- Housing for the display on a cooling unit's door; 1,500 a year.
- Datum: x and y from its centre, z outwards from the door's flat sheet. Up to 210 × 230 on the door, and 24 high.
- Door screws, 2.9 mm from behind: (±91, ±70).
- Circuit board, 160 × 162 centred at y −11, front at z 3. Its 2.9 mm screws: (±75, 64), (±68, −50), (±68, −84).
- Screen module, 140 × 104, front at z 11.1; 122 × 95 visible, centred at y 14.5.
- Rubber key mat, 120 × 43 centred at y −68.5, from z 3 to 11.5.
- Keys 13 × 8: x −48, 8, 47.5 at y −68.5; x −16.5 and 27.5 at y −56, −68.5, −81.
- Lamp pins, 3 mm: x −32, y −56 and −68.5.
- Pressed by fingers; indoors, near mains wiring.

Ten screw bosses, a screen window and nine key slots in one shell call for injection moulding, even at this volume. The material is flame-retardant PC-ABS, because mains wiring is near.

The shell is 2.5 mm thick, including under the curved band that frames the screen, so it cools evenly. The rim round the window is 1.5 mm. The face stands 14 mm off the door and the band rises to 22 mm. The wall's inside at 11.5 mm holds the key mat down and leaves 0.4 mm over the screen module.

Bosses are 6 mm across with bores tapering from 2.4 mm, for the screws to cut their own thread. Six end at the board's face, 3 mm up; four reach the door. The bores run to within 2 mm of the face, which cores out the thick spots. Key slots have 0.3 mm clearance all round. The outer sides have 2° of draft, and the window flares outwards so that it leaves the mould and doesn't shade the screen.

The model, in CadQuery:

```python
"""Bezel."""

import math

import cadquery as cq

BEZEL_W = 203
BEZEL_H = 221
BEZEL_SIDE = 174
BEZEL_T = 14
BEZEL_WALL = 2.5
BAND_R, BAND_RISE, SCREEN, SCREEN_Y = 225, (8, 5), (122, 95), 14.5
KEY, KEY_Y, KEY_PITCH = (13, 8), -68.5, 12.5
KEYS = [(x, KEY_Y) for x in (-48, 8, 47.5)] + [(x, KEY_Y + k * KEY_PITCH) for x in (-16.5, 27.5) for k in (1, 0, -1)]
LAMPS = [(-32, KEY_Y + KEY_PITCH), (-32, KEY_Y)]
BOARD_TOP = 3
BOARD_BOSSES = [(s * x, y) for s in (-1, 1) for x, y in ((75, 64), (68, -50), (68, -84))]
DOOR_BOSSES = [(x, y) for x in (-91, 91) for y in (-70, 70)]
SIDES = (-1, 1)


def bezel_body(inset):
    """The bezel as a solid lump, so much smaller all round: a plateau with a barrel-shaped band across it."""
    w, h, side = BEZEL_W / 2 - inset, BEZEL_H / 2 - inset, BEZEL_SIDE / 2 - 0.65 * inset
    middle, ends = (BAND_R - inset - BAND_RISE[0] + rise for rise in BAND_RISE)
    centre = (0, SCREEN_Y, BEZEL_T + BAND_RISE[0] - BAND_R)
    barrel = (
        cq.Sketch()
        .arc((3.5 - w, -ends), (0, -middle), (w - 3.5, -ends))
        .segment((w - 3.5, -ends), (w + 1.5, 24 - ends))
        .segment((w + 1.5, 24 - ends), (-w - 1.5, 24 - ends))
        .segment((-w - 1.5, 24 - ends), (3.5 - w, -ends))
        .assemble()
        .vertices("<Y")
        .fillet(3.5 - inset)
        .reset()
    )
    upper = cq.Workplane("XY", origin=(0, 0, BEZEL_T / 2)).box(
        BEZEL_W, BEZEL_H, 2 * BEZEL_T, centered=(True, True, False)
    )
    band = (
        cq.Workplane("XY", origin=centre)
        .placeSketch(barrel)
        .revolve(180, (0, 0, 0), (-1, 0, 0))
        .intersect(upper)
    )
    outline = cq.Sketch()
    for s in SIDES:
        outline = outline.arc((-w, s * side), (0, s * h), (w, s * side))
        outline = outline.segment((s * w, -side), (s * w, side))
    outline = outline.assemble().vertices().fillet(9 - inset).reset()
    plateau = (
        cq.Workplane("XY")
        .placeSketch(outline)
        .extrude(BEZEL_T - inset, taper=2)
        .faces(">Z")
        .edges()
        .fillet(3 - inset)
    )
    return plateau.union(band)


def screen_window(grow, taper):
    width, height = SCREEN[0] + 2 * grow, SCREEN[1] + 2 * grow
    flare = -2 * BEZEL_T * math.tan(math.radians(taper))
    return (
        cq.Workplane("XY", origin=(0, SCREEN_Y, BEZEL_T - BEZEL_WALL))
        .rect(width, height)
        .workplane(offset=BEZEL_T)
        .rect(width + flare, height + flare)
        .loft(ruled=True)
    )


bosses = [(*p, BOARD_TOP) for p in BOARD_BOSSES] + [(*p, 0) for p in DOOR_BOSSES]

room = bezel_body(BEZEL_WALL).cut(screen_window(1.5, -5))
for x, y, z in bosses:
    room = room.cut(cq.Workplane(obj=cq.Solid.makeCone(3, 3.3, BEZEL_T + 3, cq.Vector(x, y, z))))

part = bezel_body(0).cut(room).cut(screen_window(0, -5))
for x, y, z in bosses:
    pilot = cq.Solid.makeCone(1.2, 1.08, BEZEL_T - 0.8 * BEZEL_WALL - z, cq.Vector(x, y, z))
    part = part.cut(cq.Workplane(obj=pilot))

top = cq.Workplane("XY", origin=(0, 0, BEZEL_T))
part = part.cut(top.pushPoints(KEYS).slot2D(KEY[0] + 0.6, KEY[1] + 0.6).extrude(-BEZEL_WALL))
top = cq.Workplane("XY", origin=(0, 0, BEZEL_T))
part = part.cut(top.pushPoints(LAMPS).circle(1.7).extrude(-BEZEL_WALL))

result = part
```
